In a 5:1 planetary gearbox this part collects the force of three planets and delivers it to a coupling. Distances run from the shaft's outer tip.

- Output: a 14 mm coupling bore over the first 23 mm, with a 5 × 5 × 25 key to DIN 6885. The shaft is 30 mm long and needs a centre thread for pulling.
- Two bearings, 17 × 35 × 10, with a 5 mm spacer between them, from 32.5 to 57.5 mm. A 17 × 1 circlip holds them in front.
- Three planets, 19 mm over the teeth and 12 mm wide, at 15 mm radius; their front faces lie at 65.1 mm. They run on hardened pins, 6 h5 × 22, with 0.5 mm thrust washers.
- A 3 mm cover ring closes the rear, with three M3 screws on a 33 mm circle between the planets.
- The sun, 13 mm over its teeth, turns in the middle. The ring gear's tips leave 47 mm.
- Peak torque 24 Nm; side force 400 N at 15 mm. Yearly need: 1,000.

Torque enters at three pins and leaves at a key, so a single piece avoids a joint between carrier and shaft. It is turned from heat-treated 42CrMo4, milled, and ground on its seats.

At the keyway 11 mm of depth remains. Taken as an 11 mm shaft, it sees 16 × 24/(π × 0.011³) = 92 MPa at peak.

The head is 44 mm across, 1.5 mm clear of the ring's tips all round. Three pockets, 21 mm wide, leave 1 mm round each planet and are open outward, where the planets meet the ring. About 5 mm of metal stays between neighbouring pockets, and the posts widen outward to take the M3 threads. A 15 mm centre bore clears the sun.

Each pin carries 24/(3 × 0.015) = 533 N. Its hole is 5.97 mm and runs through a 6 mm floor, so the press alone holds the pin. A 22 mm shoulder, 1 mm long, stops the rear bearing's inner ring.

CAD program (CadQuery, mm):

```python
"""Carrier shaft."""

import math
import cadquery as cq

PITCH = {2.5: 0.45, 3: 0.5, 4: 0.7, 5: 0.8, 6: 1}
edge = 0.3
bearing_fit = 0.01
output_bearing = (17, 35, 10, 22.8)  # 6003-2RS
clip_17 = (17, 16.2, 1, 1.1, 2.3, 3.8)  # DIN 471
plate_t = 6
output_pilot_l = 3
bearing_recess = 0.5
spacer_l = 5
module, sun_teeth, planet_teeth, planets = 0.5, 24, 36, 3
planet_w = 12
planet_play = 0.1
pin_d = 6
planet_pin_fit = 0.03  # interference on the diameter; it alone holds the pins in the carrier
thrust_t = 0.5
carrier_d = 44
carrier_t = 6
carrier_bore = 15
carrier_pocket_w = 21
shoulder_d, shoulder_l = 22, 1
carrier_screw = 3
carrier_circle = 33
carrier_tap = 6.5
shaft_d, shaft_l, shaft_reach = 14, 30, 35
shaft_tap, shaft_tap_l = 5, 12  # DIN 332 centre
key_w = 5
key_l = 25
key_sunk = 3
planet_r = module * (sun_teeth + planet_teeth) / 2
planet_angles = [90 + k * 360 / planets for k in range(planets)]
post_l = planet_w + 2 * (planet_play + thrust_t)
tip_y = plate_t - shaft_reach
bearing_1_y = plate_t - output_pilot_l + bearing_recess
spacer_y = bearing_1_y + output_bearing[2]
bearing_2_y = spacer_y + spacer_l
shoulder_y = bearing_2_y + output_bearing[2]
carrier_y = shoulder_y + shoulder_l
post_y = carrier_y + carrier_t
carrier_cover_y = post_y + post_l


def polar(r, angle):
    return r * math.cos(math.radians(angle)), r * math.sin(math.radians(angle))


def circle_of(d, angles):
    return [polar(d / 2, a) for a in angles]


def stepped(start, *steps, chamfer=edge):
    """The (radius, z) corners of a stepped shaft; a step is (diameter, the z where it ends). Every outer corner is chamfered."""
    points = []
    for k, (d, end) in enumerate(steps):
        r = d / 2
        if k == 0 or d > steps[k - 1][0]:
            points += [(r - chamfer, start), (r, start + chamfer)]
        else:
            points.append((r, start))
        if k == len(steps) - 1 or d > steps[k + 1][0]:
            points += [(r, end - chamfer), (r - chamfer, end)]
        else:
            points.append((r, end))
        start = end
    return points


def drilled_depth(size, depth):
    """How deep the core hole goes under a thread of that depth."""
    return depth + 2 * PITCH[size]


def tapped_hole(body, face, points, size, depth):
    return (
        body.copyWorkplane(face)
        .pushPoints(points)
        .hole(size, depth)
        .pushPoints(points)
        .hole(size - PITCH[size], drilled_depth(size, depth))
    )


top = carrier_cover_y - tip_y
carrier_outside = stepped(
    0,
    (shaft_d - bearing_fit, shaft_l),
    (output_bearing[0] + bearing_fit, shoulder_y - tip_y),
    (shoulder_d, carrier_y - tip_y),
    (carrier_d, top),
)
pin_holes = circle_of(2 * planet_r, planet_angles)
post_holes = circle_of(carrier_circle, [a + 180 / planets for a in planet_angles])
rear = cq.Workplane("XY", origin=(0, 0, top))
front = cq.Workplane("YX")

part = (
    cq.Workplane("XZ")
    .polyline([(0, 0), *carrier_outside, (0, top)])
    .close()
    .revolve(360, (0, 0, 0), (0, 1, 0))
)

# circlip groove
groove = (
    cq.Workplane("XY", origin=(0, 0, bearing_1_y - tip_y - clip_17[3]))
    .circle(carrier_d / 2)
    .circle(clip_17[1] / 2)
    .extrude(clip_17[3])
)
part = part.cut(groove)

# bore and planet pockets between the posts
part = part.cut(rear.circle(carrier_bore / 2).extrude(-post_l, combine=False))
pockets = (
    cq.Workplane("XY", origin=(0, 0, top))
    .polarArray(2 * planet_r, planet_angles[0], 360, planets)
    .slot2D(2 * planet_r + carrier_pocket_w, carrier_pocket_w)
    .extrude(-post_l)
)
part = part.cut(pockets)

# planet pins and cover screws
part = part.copyWorkplane(rear).pushPoints(pin_holes).hole(pin_d - planet_pin_fit, post_l + carrier_t)
part = tapped_hole(part, rear, post_holes, carrier_screw, carrier_tap)

# keyway
keyway = (
    cq.Workplane("XZ", origin=(0, key_sunk - shaft_d / 2, 0))
    .center(0, shaft_l / 2)
    .slot2D(key_l, key_w, 90)
    .extrude(key_w)
)
part = part.cut(keyway)

part = tapped_hole(part, front, [(0, 0)], shaft_tap, shaft_tap_l)

result = part
```
